- Closes the right side of a quadcopter's video bay; the unit inside runs hot. 2,000 a year.
- Datum: frame centre, at bench level; x to the right as seen from in front of the nose, y to the tail, z up.
- It holds to two 5 mm posts, at (13, 34.3) and (10, 77), between a floor at z = 5 and a top plate at z = 33. It comes off with a firm pull, no tools.
- Sleeves, 7.6 mm across, occupy the front post from z = 9.8 to 17.8 and the rear one from 9.8 to 25.4.
- A neighbouring cover's latch hooks round the front post from z = 18 to 24.3, reaches y = 38.2 and needs room to swing. Its saddle sits there above z = 30.9.
- Video unit: 33.5 mm square, up to z = 19.5, centred at y = 56.2 on the centre line.
- Propellers sweep to x = 19.7.
- Loads: fingers and leads only.

Loads are light and the fixings must snap, so a thin polycarbonate moulding does. The wall is 1.2 mm thick with its inside at x = 17, which leaves 0.25 mm beside the video unit. Its upper part leans inwards towards the tail, away from the propeller.

Each post gets two C-clips, in the heights that sleeves and latch leave free: z = 5.1 to 9.6 and 25.6 to 29.6. Set that far apart, they keep the wall from rocking. A clip's bore is 4.92 mm and its mouth 4.3 mm, so it spreads 0.7 mm to pass the post and then grips lightly. The mouths face inwards, with a lead-in, because the guard is pushed on from outside.

At the front the wall is cut back to y = 41 between z = 16.5 and 25.6, which gives the latch its room. Three slanted slots and a rear outlet, which makes room for the unit's upper corner, let heat out. The outlet's upper corners are rounded by only 0.3 mm in front and 0.5 mm at the rear, which leaves a full-size, square-edged unit at least 0.2 mm. Radii of 1 and 1.5 mm would leave it 0.01 mm, and ordinary tolerances would make it touch. A return at the rear end stiffens the wall.

The model, in CadQuery:

```python
"""Right video guard. A vented wall between the plates, stiffened by a return at its rear end, with a low and a high C-clip on each of its two standoffs."""

import math
import cadquery as cq

TOP_T = 2
SKID_H, STANDOFF_L, STANDOFF_D = 5, 28, 5
Z_FLOOR = SKID_H  # the floor on which the posts stand
Z_TOP = Z_FLOOR + STANDOFF_L
Z_DECK = Z_TOP + TOP_T
DRAFT = 1
MID_POST = (13, 34.3)
REAR_POST = (10, 77)


def flip_y(corners):
    return [(x, -y) for x, y in corners]


TAIL_HALF = 18.2
GUARD_GAP, SEAT_GAP = 0.1, 0.2
LOW_CLIP, HOOK, HIGH_CLIP, SADDLE = (Z_FLOOR + GUARD_GAP, 9.6), (18, 24.3), (25.6, 29.6), (30.9, Z_TOP - GUARD_GAP)
EYE_D = 7.6
GUARD_OUT = 22.9
GUARD_HIGH = SADDLE[1]
GUARD_WALL, BAY_FRONT, BAY_LIP = 1.2, 41, 12.2
CLIP_BORE, CLIP_D, CLIP_MOUTH, CLIP_LEAD = STANDOFF_D - 0.08, 7.1, 4.3, 25
BAY_NOSE, BAY_REAR = MID_POST[1] + STANDOFF_D / 2, REAR_POST[1] - CLIP_D / 2
BAY_LEAN = ((16.6, 36.3, Z_TOP), (16.6, 73, 19), (14, 73, Z_TOP))
OUTLET = [(47.5, 19.9), (BAY_REAR, 19.9), (BAY_REAR, 10)]  # lets the air out
OUTLET_TIP_R, OUTLET_REAR_R = 0.3, 0.5  # the upper radii are small, to clear a wide unit's corner
VENT_AT, VENT_PITCH, VENT_SIZE, VENT_LEAN = (51, 11), 5.5, (7.5, 2.4), 55


def faceted(low, high, facets, inset=0):
    """A block from corner to corner, less what lies outside each facet (three points, anticlockwise from outside)."""
    block = cq.Workplane(origin=low).box(*(b - a for a, b in zip(low, high)), centered=False)
    for a, b, c in facets:
        normal = (cq.Vector(*b) - cq.Vector(*a)).cross(cq.Vector(*c) - cq.Vector(*a))
        outside = cq.Workplane(cq.Plane(origin=a, normal=normal)).workplane(offset=-inset).rect(300, 300).extrude(100)
        block = block.cut(outside)
    return block


def upright(a, b):
    """The upright facet from a to b, with its outside on the right."""
    return (*a, 0), (*b, 0), (*b, 1)


def slope_x(a, b):
    """The facet along y through two places (x, z), with its outside on the right."""
    return (a[0], 0, a[1]), (a[0], 1, a[1]), (b[0], 0, b[1])


def clip_mouth(post):
    """The way into a C-clip from the inside of the body, with its lead-in."""
    x, y = post
    throat = x - math.sqrt(CLIP_BORE ** 2 - CLIP_MOUTH ** 2) / 2 - 0.3
    wide = CLIP_MOUTH / 2 + 3 * math.tan(math.radians(CLIP_LEAD))
    side = [(x, CLIP_MOUTH / 2), (throat, CLIP_MOUTH / 2), (throat - 3, wide)]
    corners = [(u, y + v) for u, v in side + flip_y(side[::-1])]
    return cq.Workplane("XY").polyline(corners).close().extrude(Z_DECK)


def slab(x, low, high):
    """The space between two heights, with draft both ways from a parting at x."""
    reach = 12
    fall = reach * math.tan(math.radians(DRAFT))
    section = [(x - reach, low + fall), (x, low), (x + reach, low + fall), (x + reach, high - fall), (x, high), (x - reach, high - fall)]
    return cq.Workplane("XZ").polyline(section).close().extrude(100, both=True)


def clip(post, toward, low, high):
    """A ring round a standoff, with a web out to the video guard's wall on the side toward it."""
    x, y = post
    reach, edge = TAIL_HALF - x, CLIP_D / 2
    fall = reach * math.tan(math.radians(DRAFT))
    web = [(-0.3, edge - GUARD_WALL), (reach, edge - GUARD_WALL + fall), (reach, edge + 0.3), (-0.3, edge - 0.03)]
    return (
        cq.Workplane("XY")
        .polyline([(x + u, y + toward * v) for u, v in web])
        .close()
        .extrude(Z_TOP)
        .intersect(bay_dish(GUARD_WALL / 2))
        .union(cq.Workplane("XY").pushPoints([post]).circle(edge).extrude(Z_TOP))
        .intersect(slab(x, low, high))
    )


def bay_dish(inset=0):
    """The video guard's faceted body; with an inset, the room inside it."""
    side = upright((TAIL_HALF, 0), (TAIL_HALF, 1))
    lip = slope_x((TAIL_HALF, GUARD_HIGH - 0.4), (BAY_LIP, GUARD_HIGH - 0.1))
    end = upright((TAIL_HALF, BAY_REAR + GUARD_WALL), (REAR_POST[0], BAY_REAR + GUARD_WALL + 0.15))
    facets = [side, BAY_LEAN, lip]
    if not inset:
        facets.append(end)
    return faceted((REAR_POST[0] - 1, 25, 0), (TAIL_HALF + 1, 85, Z_DECK), facets, inset)


foot, front = LOW_CLIP[0], BAY_NOSE
latch_low = HOOK[0] - 1.5

# room for the neighbouring cover's latch
bay = (
    cq.Workplane(origin=(0, front, latch_low))
    .box(GUARD_OUT, BAY_FRONT - front, HIGH_CLIP[0] - latch_low, centered=False)
    .edges("|X and >Y")
    .fillet(1)
)
room = bay_dish(GUARD_WALL).intersect(
    cq.Workplane("XY").box(100, BAY_REAR, 100, centered=(True, False, True))
)
extent = cq.Workplane(origin=(BAY_LIP, front, foot)).box(
    GUARD_OUT - BAY_LIP, REAR_POST[1] - front, Z_DECK - foot, centered=False
)
# room for the sleeves on the posts
sleeves = (
    cq.Workplane(origin=(0, 0, LOW_CLIP[1]))
    .pushPoints([MID_POST, REAR_POST])
    .circle(EYE_D / 2 + SEAT_GAP)
    .extrude(HIGH_CLIP[0] - LOW_CLIP[1])
)

guard = bay_dish().cut(room).intersect(extent).cut(bay).cut(sleeves)
for heights in (LOW_CLIP, HIGH_CLIP):
    guard = guard.union(clip(MID_POST, 1, *heights))
    guard = guard.union(clip(REAR_POST, -1, *heights))

guard = guard.cut(
    cq.Workplane("XY").pushPoints([MID_POST, REAR_POST]).circle(CLIP_BORE / 2).extrude(Z_DECK)
)
for post in (MID_POST, REAR_POST):
    guard = guard.cut(clip_mouth(post))

outlet = (
    cq.Workplane("YZ")
    .polyline(OUTLET)
    .close()
    .extrude(GUARD_OUT)
    .edges("|X and >Y")
    .fillet(OUTLET_REAR_R)
    .edges("|X and <Y")
    .fillet(OUTLET_TIP_R)
)
vents = (
    cq.Workplane("YZ")
    .center(*VENT_AT)
    .rarray(VENT_PITCH, 1, 3, 1)
    .slot2D(*VENT_SIZE, VENT_LEAN)
    .extrude(GUARD_OUT)
)

result = guard.cut(outlet).cut(vents)
```
